We need the lid of a robot's swivel gear housing. It keeps the grease in and carries the motor. Datum: the joint face and the centre gear's axis, x toward the motor.

- Housing rim: radius 345 round the centre, 245 round x = 400, 84 round x = 640. Seven M10 at radius 324, every 40° from 60°; six M8 at radius 230 round x = 400, at ±52, ±78 and ±104°; two 10 mm dowels at radius 324, ±80°.
- Motor, upright at x = 640: flange 222 square, face 101 up, turned 10°, 200 pilot, four M12 on 235. It weighs 46 kg, is limited to 96 N m by its drive, and is lifted out with its 88 mm pinion on.
- Idler screw at x = 400: its head stands 10 above the joint.
- Cable tube on the centre axis: 120 mm, pressed in from above, collar resting 39 up.

Thirty a year, IP54.

The lid is a shallow shell with a tower for the motor, so it is sand-cast in aluminium A356 with walls from about 12 mm. Iron would only add weight, since the motor's torque is small.

The outline follows the housing's rim. Over the idler the lid is a 14 mm plate, with a hollow hump where the screw's head stands up. The motor's seat is 24 mm thick, twice the M12 diameter, because threads in aluminium need the length. Four 10 mm ribs support it. The opening below is at least 136 mm wide, so the 88 mm pinion passes easily.

Gear mesh depends on where the motor stands. One dowel therefore fits a reamed hole and the other a short slot along the line between them, which locates the lid without demanding an exact dowel distance. A central boss, bored 120 mm, grips the cable tube. An M12 plug serves for filling.

The model, in CadQuery:

```python
"""Gear lid. Heights count from the underside of the robot's foot, so the joint face lies at z = 982."""

import math
import cadquery as cq

STOCK = 3
DRAFT = 1
MILLED_PLAY = 0.15
PAN_TOP = 982
LID_TOP = 996
SWIVEL_MOTOR_Z = 1083
PAN_R, IDLER_CASE_R, PINION_CASE_R = 345, 245, 84
TUBE_D = 120
TUBE_Z = (655, 1021)
BIG_MODULE = 4
PINION_TEETH = 20
SWIVEL_TEETH = 100
IDLER_X = BIG_MODULE * SWIVEL_TEETH
SWIVEL_MOTOR_X = IDLER_X + BIG_MODULE * (SWIVEL_TEETH + PINION_TEETH) / 2
MOTOR_PILOT, MOTOR_CIRCLE = 200, 235


def polar(r, degrees):
    return r * math.cos(math.radians(degrees)), r * math.sin(math.radians(degrees))


def turned(profile, x=0, z=0):
    """Revolves corners (radius, height) about the upright axis at x."""
    return cq.Workplane("XZ", origin=(x, 0, z)).polyline(profile).close().revolve(360, (0, 0, 0), (0, 1, 0))


def hump(x0, x1, width, r, start, stop):
    """A block with rounded corners that narrows by 2 degrees on its way up."""
    plan = cq.Sketch().rect(x1 - x0, width).vertices().fillet(r)
    return cq.Workplane("XY", origin=((x0 + x1) / 2, 0, start)).placeSketch(plan).extrude(stop - start, taper=2)


PAN_BOLTS = [polar(324, a) for a in (60, 100, 140, 180, 220, 260, 300)]
PAN_LID_BOLTS = [(IDLER_X + u, v) for u, v in (polar(IDLER_CASE_R - 15, a) for a in (52, 78, 104, -104, -78, -52))]
PAN_DOWELS = [polar(324, a) for a in (80, 280)]

swivel_motor_plane = cq.Plane(origin=(SWIVEL_MOTOR_X, 0, SWIVEL_MOTOR_Z), xDir=(*polar(1, 10), 0), normal=(0, 0, 1))

gear_case_plan = (
    cq.Sketch()
    .circle(PAN_R)
    .push([(IDLER_X, 0)]).circle(IDLER_CASE_R).reset()
    .push([(SWIVEL_MOTOR_X, 0)]).circle(PINION_CASE_R).reset()
    .clean()
)

motor_flange = (
    cq.Workplane(swivel_motor_plane)
    .workplane(offset=-24)
    .rect(226, 226)
    .extrude(24 + STOCK)
    .edges("|Z")
    .fillet(10)
)

skin = (
    cq.Workplane("XY", origin=(0, 0, PAN_TOP - STOCK))
    .placeSketch(gear_case_plan)
    .extrude(LID_TOP - PAN_TOP + STOCK, taper=DRAFT)
    .union(turned([(0, LID_TOP - 1), (302, LID_TOP - 1), (298, 1010), (262, 1010), (258, 1004), (174, 1004), (170, 1016), (92, 1016), (90, TUBE_Z[1] + STOCK), (0, TUBE_Z[1] + STOCK)]))
    .union(hump(IDLER_X - 45, SWIVEL_MOTOR_X - 30, 124, 12, LID_TOP - 1, 1052))  # hump over the idler's pin
    .union(turned([(0, LID_TOP - 1), (PINION_CASE_R - 1, LID_TOP - 1), (PINION_CASE_R - 1, 1005), (108, 1048), (108, 1062), (0, 1062)], SWIVEL_MOTOR_X))
    .union(motor_flange)
)
for y in (-1, 1):  # ribs under the motor's flange
    for x in (-46, -22):
        skin = skin.union(
            cq.Workplane("YZ", origin=(SWIVEL_MOTOR_X + x, 0, 0))
            .polyline([(y * 60, 1062), (y * 112, 1062), (y * 112, 1040), (y * 78, LID_TOP - 1), (y * 60, LID_TOP - 1)])
            .close()
            .extrude(5, both=True)
        )

room = (
    turned([(0, 950), (294, 950), (290, 992), (165, 992), (160, 1003), (80, 1003), (78, 993), (TUBE_D / 2 - STOCK, 993), (TUBE_D / 2 - STOCK, 1050), (0, 1050)])
    .union(hump(IDLER_X - 33, SWIVEL_MOTOR_X - 30, 98, 8, 950, 1040))
    .union(turned([(0, 950), (68, 950), (68, 1008), (92, 1050), (70, 1062), (70, 1110), (0, 1110)], SWIVEL_MOTOR_X))
)

# Machined faces, each with the chamfered bore in its middle
joint_face = cq.Workplane("XY", origin=(190, 0, PAN_TOP - STOCK - 1)).box(1120, 740, STOCK + 1, centered=(True, True, False))
pilot_r = (MOTOR_PILOT + MILLED_PLAY) / 2
motor_seat = turned([(0, -6), (pilot_r, -6), (pilot_r, -1), (pilot_r + 1, 0), (165, 0), (165, STOCK + 1), (0, STOCK + 1)], SWIVEL_MOTOR_X, SWIVEL_MOTOR_Z)
tube_r = TUBE_D / 2
tube_seat = turned([(0, -30), (tube_r, -30), (tube_r, -1), (tube_r + 1, 0), (95, 0), (95, STOCK + 1), (0, STOCK + 1)], 0, TUBE_Z[1])

piece = skin.cut(room).cut(joint_face).cut(motor_seat).cut(tube_seat)

# Dowels
piece = (
    piece.copyWorkplane(cq.Workplane("XY", origin=(0, 0, PAN_TOP)))
    .pushPoints([PAN_DOWELS[0]])
    .circle(5)
    .cutBlind(16)
)
piece = (
    piece.copyWorkplane(cq.Workplane("XY", origin=(0, 0, PAN_TOP)))
    .pushPoints([PAN_DOWELS[1]])
    .slot2D(14, 10.05, 90)  # takes the second dowel whatever their distance
    .cutBlind(13)
)

# M12 threads for the motor: 30 deep, drilled 10.3
piece = (
    piece.copyWorkplane(cq.Workplane(swivel_motor_plane))
    .polarArray(MOTOR_CIRCLE / 2, 45, 360, 4)
    .cboreHole(10.3, 12, 30, 35.25)
)

# M10 and M8 screws into the pan
piece = (
    piece.copyWorkplane(cq.Workplane("XY", origin=(0, 0, LID_TOP)))
    .pushPoints(PAN_BOLTS)
    .cboreHole(11, 18, 4, 18)
)
piece = (
    piece.copyWorkplane(cq.Workplane("XY", origin=(0, 0, LID_TOP)))
    .pushPoints(PAN_LID_BOLTS)
    .cboreHole(9, 15, 4, 18)
)

# M12 thread for the plug
piece = (
    piece.copyWorkplane(cq.Workplane("XY", origin=(-215, 0, 1004)))
    .pushPoints([(0, 0)])
    .cboreHole(10.3, 12, 16, 21.25)
)

result = piece
```
